The damper of a prosthetic knee pushes the knee's head through this end piece, with up to 7.6 kN. From the axis of the 10 mm pin in the head: the head's fork is 14.2 mm wide, and its floor lies 10 mm away. Two bronze bushes turn on the pin; each is 12 mm outside, goes in 5.5 mm deep and has a flange 1 mm thick. The piston rod is 10 mm thick and ends in a stub 9.5 mm long: a 1.5 mm relief, then 8 mm of M8 x 1 thread. The rod's shoulder lies 19.5 mm from the pin, and its flat is 9.4 mm across. The piece swings in the fork through the knee's whole bend. Quantity: 300 a year.

The fork leaves little room, so the eye is milled from 7075-T6 to fill it. It is 12 mm wide; with both flanges that makes 14 mm, or 0.1 mm of play a side. Its outer radius is 8.7 mm, which clears the fork's floor by 1.3 mm and leaves a 2.7 mm ring round the 12 mm bore. Even if all 7.6 kN pulled, the two sides of the ring would bear 117 MPa (65 mm2).

Below the ring is a neck 13 mm by 12 mm, blended in with a 6 mm radius. Its end face meets the rod's shoulder and takes the push. Between the 8 mm thread and the shoulder's 9.4 mm edge it has only 19 mm2, which bear 397 MPa. 7075-T6 yields at about 500 MPa, so the face holds, but thread locker must keep the rod in place, not a high torque. The M8 x 1 thread is 10.5 mm deep, so the rod seats on its shoulder and not on the thread's end. The tapping hole stops 1 mm short of the bush bore, and so needs a flat floor: a drill's point, 2.1 mm high, would break through. Both edges of the bore have a 0.4 mm lead-in, since a bush is pressed in from each side; with a lead-in at one edge only, the second bush would start on a sharp edge that can scrape it.

The model, in CadQuery:

```python
"""Rod eye."""

import cadquery as cq

FINE = 1  # pitch of the rod's thread

BUSH_D = 12
ROD_THREAD = 8
EYE_R, EYE_HALF, EYE_DROP, EYE_THREAD = 8.7, 6, 19.5, 10.5

side = cq.Workplane("YZ").workplane(offset=-EYE_HALF)
shank = side.center(0, -EYE_DROP / 2).rect(2 * EYE_HALF + 1, EYE_DROP).extrude(2 * EYE_HALF)
eye = (
    cq.Workplane("YZ").workplane(offset=-EYE_HALF)
    .circle(EYE_R).extrude(2 * EYE_HALF)
    .union(shank)
    .edges("|X")
    .edges(cq.selectors.BoxSelector((-EYE_HALF, -EYE_R, -EYE_R), (EYE_HALF, EYE_R, -1)))
    .fillet(6)
)

# the bush's bore, with a lead-in at both ends
bore = cq.Workplane("YZ").workplane(offset=-EYE_HALF).circle(BUSH_D / 2).extrude(2 * EYE_HALF)
eye = eye.cut(bore).edges("%CIRCLE").filter(lambda e: e.IsClosed()).chamfer(0.4)

# the rod's thread and its flat pilot hole
bottom = cq.Workplane("XY", origin=(0, 0, -EYE_DROP))
thread = bottom.circle(ROD_THREAD / 2).extrude(EYE_THREAD)
pilot = (
    cq.Workplane("XY", origin=(0, 0, -EYE_DROP))
    .circle((ROD_THREAD - FINE) / 2).extrude(EYE_THREAD + 2 * FINE)
)

result = eye.cut(thread).cut(pilot)
```
